A mobile robot shows its state by a strip of light along each side. The LED tape lies on the top ledge of a plastic skirt, and this part covers it and spreads its light.

- Tape: 670 mm long, 10 wide, 2 high. At each end an 8 mm long socket stands 3.8 high, and the lead plugs in end-on.
- Ledge, measured outward from the tape's centreline: flat for 11 mm at mid-length, but only 5 to 6 mm at the ends, where the skirt curves away.
- A safety scanner's beam passes 14 mm above the ledge. Nothing may rise more than 7 mm.

It is used indoors and gets the odd knock from books and hands. We need 800 a year.

The section is the same over the whole 670 mm, so I extrude it in opal polycarbonate and saw it to length. A die costs little, while a mould this long would not pay at 800 a year. Polycarbonate takes the knocks.

The section is a low bridge, 19 mm deep and 5.5 mm high, which stays under the 7 mm limit. Its 1.5 mm roof leaves 4 mm inside, so the 3.8 mm sockets just fit. Two feet, each 2 mm wide, stand on the ledge on a film of adhesive. The outer edge is rounded and slopes down, and sends light to the side as well as up.

The ends stay open for the lead. Toward the ends the outer foot runs out over the ledge's rounded edge, so there the inner foot has to hold the bond.

The part in CadQuery (millimetres):

```python
"""Side diffuser. x runs along the skirt, y outward from the inner foot's inner face, z up from the undersides of the feet. The tape's centreline is at y = 8."""

import cadquery as cq

# corners (y, z) or (y, z, fillet radius)
LIGHT_SECTION = [(0, 0), (2, 0), (2, 4), (14, 4, 1.5), (17, 1.5, 1), (17, 0), (19, 0), (19, 2, 3), (15, 5.5, 3), (0, 5.5, 1)]  # stays 8 under the scan plane
SIDE_LIGHT = 670

length = SIDE_LIGHT

diffuser = (
    cq.Workplane("YZ")
    .polyline([corner[:2] for corner in LIGHT_SECTION])
    .close()
    .extrude(length / 2, both=True)
)

for y, z, r in [corner for corner in LIGHT_SECTION if len(corner) > 2]:
    diffuser = diffuser.edges(cq.selectors.NearestToPointSelector((0, y, z))).fillet(r)

result = diffuser
```
